Two settings on the tile saw are locked by hand, often with wet fingers: the angle of the mitre guide and the height of the blade guard. One knob should serve both, so we need 40,000 a year. Each sits on an M5 thread that stands out past a steel washer, by 8.8 mm at the guide and 9.4 mm at the guard. The washers are 15 and 10 mm across. About 0.5 Nm from finger and thumb should lock either one, and the knob is undone and tightened many times a day. Water and grit get on it. The bolt's end must not stick out where a hand can catch it.

Wet fingers slip on a small round knob, so this one is a wing, 25 mm long and 9 mm thick. At 0.5 Nm each finger presses with about 0.5/0.025 = 20 N, and the M5 thread pulls 0.5/(0.2 × 0.005) = 500 N.

It's moulded in PA6-GF30 round a brass M5 insert 8 mm long, because a plastic thread would wear under daily use. Beyond the insert the bore goes on to 11.5 mm, so the longer bolt, at 9.4 mm, can't bottom before it clamps. A 2.5 mm roof covers its end.

The bore beyond the insert is an M5 thread too, all the way to its end. A plain core pin would have to come out through the insert's thread, which is only about 4.2 mm inside. A pin that thin would leave a bore that stops the guard's bolt 9.4 − 8 = 1.4 mm before the knob clamps. So a threaded core pin holds the insert, forms the thread beyond it and is unscrewed after moulding. The bolt's tip runs on in plastic, while the brass takes the pull.

The hub is 11 mm across, which leaves about 2.5 mm of plastic round the insert. It lifts the wing 5 mm off the washer to give fingers room. Two blind cores from below keep the wing free of thick lumps.

The model, in OpenSCAD:

```openscad
// Guide knob.

$fn = 96;

DRAFT = 1;
WING_Z = 5;
WING_TOP = 14;
WING_INSERT = [5, 6, 8];  // thread, d, length

eps = 0.01;

// Round boss or pocket that narrows upwards by the draft.
module drafted(r, h) {
    cylinder(h = h, r1 = r, r2 = r - h * tan(DRAFT));
}

// Room for a moulded-in brass insert, and for the bolt's tip beyond it.
module insert_room(insert, depth) {
    thread = insert[0];
    d = insert[1];
    length = insert[2];

    translate([0, 0, -eps])
        cylinder(h = length + eps, d = d);
    // a moulded thread, drawn plain; its core pin is unscrewed, so it has no draft
    translate([0, 0, length - eps])
        cylinder(h = depth - length + eps, d = thread);
}

module wing(size = [25, 9], r = 3) {
    translate([0, 0, WING_Z])
        hull()
            for (x = [-1, 1], y = [-1, 1])
                translate([x * (size[0] / 2 - r), y * (size[1] / 2 - r), 0])
                    drafted(r, WING_TOP - WING_Z);
}

module pockets() {
    for (x = [-8, 8])
        translate([x, 0, WING_Z - eps])
            drafted(4.6 / 2 + eps * tan(DRAFT), WING_TOP - 2.5 - WING_Z + eps);
}

// Round core, widest at WING_Z and drafted both ways from there.
module core(r = 11 / 2) {
    rotate_extrude()
        polygon([
            [0, 0],
            [r - WING_Z * tan(DRAFT), 0],
            [r, WING_Z],
            [r - (WING_TOP - WING_Z) * tan(DRAFT), WING_TOP],
            [0, WING_TOP]
        ]);
}

module knob() {
    difference() {
        union() {
            core();
            wing();
        }
        pockets();
        insert_room(WING_INSERT, WING_TOP - 2.5);
    }
}

knob();
```
